Each side brush of a robot vacuum hangs on an upright spindle that a belt pulls sideways. The spindle's top end needs a bearing, put on after the belt. Datum: spindle axis, z = 0 at the tops of the two posts that carry this part, mm.

- Posts: Ø5.2 at the top and Ø7.8 at the foot, about 29 tall and slender, at y = +17 and -17, each with a pilot for a 2.3 x 8 screw with a head of Ø4.4.
- Spindle: acetal journal Ø5.9, rising from a shoulder at z = -0.3 to z = 3.4; 167 rpm.
- Pulley: Ø22.4, its top face at z = -0.3.
- Belt: centred at z = -2.4, transmitting about 3 mN m.
- Dry dust; no service.
- 400,000 a year, dropped on from above.

The bearing has to be placed by the posts, because screws in clearance holes won't centre it. Each end therefore has a socket, 5.5 mm in bore and 1.2 mm deep, that drops over its post. The sockets are 8.4 mm across and start 12.8 mm from the axis, which clears the pulley's 11.2 mm radius.

Screwed down, the part also ties the two slender posts together at the top, so both share the belt's pull.

The bearing is a 6.15 mm bore, 3 mm high, with a lead-in from below for the journal. A boss 9.75 mm across gives it a 1.8 mm wall. The rest is a round-ended plate only 1.5 mm thick, enough to join bearing and screws.

PA6 is tough at the screws and runs well against the acetal journal without a separate bush. Injection moulding makes it in a straight pull, with no slides.

The part in CadQuery (millimetres):

```python
"""Pulley retainer."""

import cadquery as cq

WALL = 1.8  # round the journal's bore
THIN = 1.5  # the plate
CLEAR_D = 2.8
SOCKET_D = 5.7
SOCKET_H = 1.2
EAR_W = 8.4
JOURNAL_BORE = 6.15
RETAINER_SPAN = 34

plate = cq.Workplane("XY").rect(EAR_W, RETAINER_SPAN).extrude(THIN)
journal = cq.Workplane("XY").circle(JOURNAL_BORE / 2 + WALL).extrude(3)
ears = (
    cq.Workplane("XY", origin=(0, 0, -SOCKET_H))
    .polarArray(RETAINER_SPAN / 2, 90, 360, 2)
    .circle(EAR_W / 2)
    .extrude(SOCKET_H + THIN)
)

retainer = plate.union(ears).union(journal)

# the journal's bore, with a lead-in from below
retainer = (
    retainer.faces(">Z")
    .workplane(origin=(0, 0, 0))
    .hole(JOURNAL_BORE)
    .edges(cq.selectors.BoxSelector((-4, -4, -0.1), (4, 4, 0.1), boundingbox=True))
    .chamfer(0.4)
)

# the ears' sockets and screw holes
retainer = (
    retainer.faces("<Z")
    .workplane(origin=(0, 0, 0))
    .rarray(1, RETAINER_SPAN, 1, 2)
    .cboreHole(CLEAR_D, SOCKET_D - 0.2, SOCKET_H)
    .faces("<Z")
    .edges(cq.selectors.RadiusNthSelector(0))
    .chamfer(0.3)
)

result = retainer
```
